- Job: shut a polystyrene culture flask tightly, without a vent, and let a gloved hand feel that it is shut.
- Neck, measured down from its rim: bore 26 mm; outside 28.4 mm for the first 2.2 mm; thread from 2.5 mm down, crest 31.8 mm, root 29.5 mm, pitch 4.23 mm, two right-hand turns.
- Two opposite lugs on the neck, 18.1 to 19.7 mm down, peak 16.35 mm from the axis. The click belongs 15° before shut.
- A foam disc, 29.4 mm across and 2 mm thick, seals on the rim. The cap must hold it when off the neck, and squeeze it by 0.7 mm when shut.
- On one side a ramp on the flask meets the neck 21 mm below the rim.
- Torque below 1.5 N m either way; 2 kPa inside.
- Gamma sterilised, wiped with 70% ethanol, 4 to 40 °C.
- 300,000 a year.

The click needs a skirt that gives, and sterilising rules out ordinary polypropylene, which gamma embrittles. HDPE is soft, stands gamma and ethanol, and moulds on an unscrewing core.

The skirt's bore is 32.1 mm, clear of the thread's crests. Near its mouth a recess of 33.4 mm leaves two nibs flush with that bore. The lugs reach 0.3 mm further out, so the skirt springs by that much and drops back. The nibs sit 15° past the lugs when the cap is shut. Above the recess the wall is thicker.

The disc's seat is 29.4 mm across, under a top 2.4 mm thick in the middle. A bead of 28.8 mm holds the disc; it is shallow enough to snap over, and the 28.4 mm mouth of the neck passes through it. The skirt lands on nothing, so the foam takes the whole closing force.

For a wet glove there are 96 fine ribs, on a body tapered 1.5° that ends in a 36 mm band.

The model, in CadQuery:

```python
"""Cap, standing on its mouth at z = 0, about the neck's axis.

When it is shut, the neck's rim is at z = 19.9 and the two lugs are on the y axis.
"""

import cadquery as cq
from math import radians, tan

draft = 1
fit = 0.05
thread_d, thread_pitch, turns, thread_start = 31.8, 4.23, 2, 2.5  # 33 mm bottle thread, 6 to the inch
thread_l = turns * thread_pitch
liner_d, liner_t, squeeze = 29.4, 2, 0.7  # its seat is narrower than the crests of the cap's thread
bead_d = 28.8
bead_h = 0.6
skirt_bore, recess_d, recess_h = 32.1, 33.4, 2.4
detent_angle = 15
nib_w = 0.6
nib_flank = 40
cap_d, cap_h, cap_top, cap_taper, cap_edge = 35.3, 23.2, 2, 1.5, 0.8
band_d, band_h, plateau_d, plateau_h = 36, 1, 27, 0.4
ribs, rib_r, rib_h = 96, 0.55, 0.2
rim_in_cap = cap_h - cap_top - liner_t + squeeze
cap_thread_z = rim_in_cap - thread_start - thread_l
cap_thread_top = cap_h - cap_top - liner_t - 2 * bead_h

ceiling = cap_h - cap_top
bead_z = ceiling - liner_t
top_r = cap_d / 2 - (cap_h - band_h) * tan(radians(cap_taper))
section = [(skirt_bore / 2, 0), (band_d / 2, 0), (band_d / 2, band_h), (cap_d / 2, band_h), (top_r, cap_h), (plateau_d / 2 + plateau_h, cap_h),
           (plateau_d / 2, cap_h + plateau_h), (0, cap_h + plateau_h), (0, ceiling), (liner_d / 2, ceiling), (liner_d / 2, bead_z),
           (bead_d / 2, bead_z - bead_h / 2), (bead_d / 2, bead_z - bead_h), (liner_d / 2, cap_thread_top), (thread_d / 2, cap_thread_top),
           (thread_d / 2, cap_thread_z), (skirt_bore / 2, recess_h)]
cap = (
    cq.Workplane("XZ")
    .polyline(section)
    .close()
    .revolve(360, (0, 0, 0), (0, 1, 0))
    .faces("|Z")
    .faces(">Z[-2]")
    .edges(cq.selectors.RadiusNthSelector(-1))
    .fillet(cap_edge)
)

rib = (
    cq.Workplane("XY")
    .circle(rib_r)
    .extrude(cap_h - band_h / 2 - cap_edge)
    .rotate((0, 0, 0), (0, 1, 0), -cap_taper)
    .translate((0, 0, band_h / 2))
    .val()
)
cap = cap.union(
    cq.Workplane("XY")
    .polarArray(cap_d / 2 + rib_h - rib_r, 0, 360, ribs)
    .eachpoint(lambda loc: rib.moved(loc))
)

# the recess leaves two nibs, flush with the bore, that are past the lugs when the cap is shut
nib = [(skirt_bore / 2 + x, s * (nib_w / 2 + x / tan(radians(nib_flank))))
       for x, s in ((-fit, -1), (1, -1), (1, 1), (-fit, 1), (-fit, -1))]
recess = (
    cq.Sketch()
    .circle(recess_d / 2)
    .push([cq.Location((0, 0, 0), (0, 0, 1), a) for a in (90 - detent_angle, 270 - detent_angle)])
    .polygon(nib, mode="s")
    .reset()
)
cap = cap.cut(cq.Workplane("XY").placeSketch(recess).extrude(recess_h, taper=draft))

result = cap
```
